- Job: carries the upper ends of both front shock absorbers on a model buggy.
- Datum: y from the centre plane, z square to the nose from the lower arms' inner pivot axis.
- Behind it stand two blocks, y = ±10.3 to ±15.1, up to z = 24.8, with 1.7 mm holes at (±12.5, 22.5) and (±13, 17.3). Between them a deck, ±9.5 mm wide and up to z = 16.3, reaches forward through the tower's plane.
- Shocks: upper pivots at (±18.3, 37.8), with a second setting at (±21.4, 39.6), each on a 2 mm screw. The shock's middle plane is 5.7 mm ahead of the tower's front face.
- Lower shock pivots at (±34.5, 0).
- A strip of body shell passes through on the centre plane, ±7.5 mm wide and up to z = 22.1. It must come out for battery changes.
- Load: 68 N along either shock at a landing.
- 20,000 a year; mud and stones.

The shocks sit wide and high while the fixing blocks are close together, which gives a V-shaped plate. The shell has to pass through its foot, so the legs stand apart and the bridge between them starts at z = 25.6 on the centre plane, 3.5 mm above the shell. Its underside slopes down toward the legs, and over the edges of the strip it is at z = 22.4. That leaves only 0.3 mm: the shell passes, but one that sits 0.3 mm high rubs there. At the centre the bridge is 7.7 mm high.

Because the shock hangs ahead of the plate, it bends it as well as pushing it: 68 × (5.7 + 1.75) = 507 Nmm. I make the plate 3.5 mm thick in PA6-GF30. Landings still have to prove the struts beside the windows.

It is moulded flat and parted at mid-thickness, so every hole and both windows lie in the draw. The edges have 0.4 mm bevels. Four 2.2 mm holes take the screws into the blocks, and the legs clear the deck by 0.3 mm on each side. Two holes in each horn give the two shock settings.

The model, in FreeCAD:

```python
"""Front tower."""

import math

import FreeCAD as App
import Part
from FreeCAD import Vector

DRAFT, BEVEL = 1, 0.4
CLEAR = 2.2
DECK, DECK_T = 12.3, 2  # underside of the deck, and how far above it the tower's foot ends
FRONT_TOWER = 19.5
TOWER_T = 3.5
FRONT_TOWER_SCREWS, FRONT_SHOCK_HOLES = [(12.5, 22.5), (13, 17.3)], [(18.3, 37.8), (21.4, 39.6)]


def across(half):
    """An outline from its half at x >= 0."""
    return half + [(-x, y, *r) for x, y, *r in half[::-1] if x]


def belt(circles, front):
    """The outline that lies taut, anticlockwise, round circles (x, y, r); it passes those of negative r on their other side."""
    pairs = list(zip(circles, circles[1:] + circles[:1]))
    turns = [math.atan2(v - y, u - x) - math.acos((r - s) / math.hypot(u - x, v - y)) for (x, y, r), (u, v, s) in pairs]
    on = lambda circle, turn: Vector(front, circle[0] + circle[2] * math.cos(turn), circle[1] + circle[2] * math.sin(turn))
    edges = []
    for (a, b), before, turn in zip(pairs, turns[-1:] + turns, turns):
        middle = before + (turn - before) % math.copysign(math.tau, a[2]) / 2
        edges.append(Part.Arc(on(a, before), on(a, middle), on(a, turn)).toShape())
        edges.append(Part.LineSegment(on(a, turn), on(b, turn)).toShape())
    return Part.Wire(edges)


def tower(circles, window, front, holes):
    """A V-shaped shock tower from the right half of its outline, with a window in each horn and bevelled edges."""
    middle = front + TOWER_T / 2
    inset = TOWER_T / 2 * math.tan(math.radians(DRAFT))
    narrowed = [(y, z, r - inset) for y, z, r in circles]
    half = Part.makeLoft([belt(across(circles), middle), belt(across(narrowed), front + TOWER_T)], True, True)
    body = half.fuse(half.mirror(Vector(middle, 0, 0), Vector(1, 0, 0)))

    outline = Part.makePolygon([Vector(front - 1, y, z) for y, z in window + window[:1]])
    opening = Part.Face(outline).extrude(Vector(TOWER_T + 2, 0, 0))
    opening = opening.makeFillet(0.7, [e for e in opening.Edges if e.BoundBox.XLength > 1])
    body = body.cut([opening, opening.mirror(Vector(0, 0, 0), Vector(0, 1, 0))])
    rims = [e for e in body.Edges if abs(abs(e.CenterOfMass.x - middle) - TOWER_T / 2) < 1e-4]
    body = body.makeChamfer(BEVEL, rims)

    bores = [
        Part.makeCylinder(CLEAR / 2, TOWER_T + 2, Vector(front - 1, y, z), Vector(1, 0, 0))
        for y, z in across(holes)
    ]
    return body.cut(bores)


foot = DECK + DECK_T + 0.5
result = tower(
    [(0, 22.6, -3), (7.8, 20, -2), (10.3, foot, 0.5), (15.4, foot, 0.5), (21, 24.5, -6), (19.4, 33.8, -1.5), (*FRONT_SHOCK_HOLES[1], 2.9), (0, 36.3, -3)],
    [(15.4, 36.8), (10.3, 26.6), (1.6, 28.8)],
    FRONT_TOWER,
    FRONT_SHOCK_HOLES + FRONT_TOWER_SCREWS,
)
Part.show(result)
```
